A fan module hangs in a 400 square opening in the top of a ceiling unit, and this part is what it hangs from. Measure from the fan's axis. An inlet frame, 408 square with flanges out to 221 on its four sides, clamps the part from above with 16 M4 screws, 212 out at ±65 and ±195 along each side. An inlet ring lies on top: 394 across, eight M4 screws equally spaced on a 378 circle, its mouth curving down through the part from a radius of 147. Below, four legs end in feet 64 wide that reach from 177.5 to 197.5 out, each centred 143 to the right of the axis, looking outward from it. The hanging weight is about 8 kg, the motor's torque 1 Nm. Ring and legs must stay true to each other, since the ring runs 2.5 from the wheel. Yearly need: 4,000.

Flat galvanised steel, 1.5 thick, laser cut. Cutting the holes for ring and legs in one set-up keeps them true to each other, which the 2.5 gap depends on.

The outline is a cross, 440 from end to end, with arms 408 wide. It follows the inlet frame's flanges and laps the opening by 20 on each side, so the frame's 16 screws clamp it through 5 mm holes and no others are needed.

The bore is 300, which clears the ring's curve by 3 and leaves the ring a flat seat. Eight pressed-in M4 nuts hold the ring, so it can be loosened and centred from above. Each leg's foot takes two 4 mm steel rivets, 46 apart and 188.5 out.

The part in CadQuery (millimetres):

```python
"""Fan plate."""

import math

import cadquery as cq

PLATE_T = 1.5
BRACKET_CORNER = 3
RIVET_LINE = 11
STEEL_RIVET_HOLE = 4.1
M4_PLAY_HOLE = 5  # play for the inlet frame, which has bends between its holes
SHEET_NUT_HOLE = 5.4
HOLDER = 408
HOLDER_SCREW_LINE, HOLDER_SCREW_PITCH = 212, 130
RING_PCD = 378
WHEEL_R = 177.5
FAN_PLATE, FAN_PLATE_BORE = 440, 300
DECK = 2 * WHEEL_R
LEG_X = 143
LEG_RIVETS = (-23, 23)


def turned(points, angles):
    return [
        (x * math.cos(a) - y * math.sin(a), x * math.sin(a) + y * math.cos(a))
        for a in map(math.radians, angles)
        for x, y in points
    ]


QUARTERS, DIAGONALS = (0, 90, 180, 270), (45, 135, 225, 315)
HOLDER_SCREWS = turned([(k * HOLDER_SCREW_PITCH, HOLDER_SCREW_LINE) for k in (-1.5, -0.5, 0.5, 1.5)], QUARTERS)
RING_SCREWS, GUARD_SCREWS = (turned([(RING_PCD / 2, 0)], angles) for angles in (QUARTERS, DIAGONALS))
FOOT_RIVETS = turned([(LEG_X + x, DECK / 2 + RIVET_LINE) for x in LEG_RIVETS], QUARTERS)


def rounded_plate(width, height):
    return cq.Workplane("XY").rect(width, height).extrude(PLATE_T).edges("|Z").fillet(BRACKET_CORNER)


plate = (
    rounded_plate(FAN_PLATE, HOLDER)
    .union(rounded_plate(HOLDER, FAN_PLATE))
    .faces(">Z")
    .workplane(origin=(0, 0, PLATE_T))
    .hole(FAN_PLATE_BORE)
    .pushPoints(HOLDER_SCREWS)
    .hole(M4_PLAY_HOLE)
    .pushPoints(RING_SCREWS + GUARD_SCREWS)
    .hole(SHEET_NUT_HOLE)
    .pushPoints(FOOT_RIVETS)
    .hole(STEEL_RIVET_HOLE)
)

result = plate
```
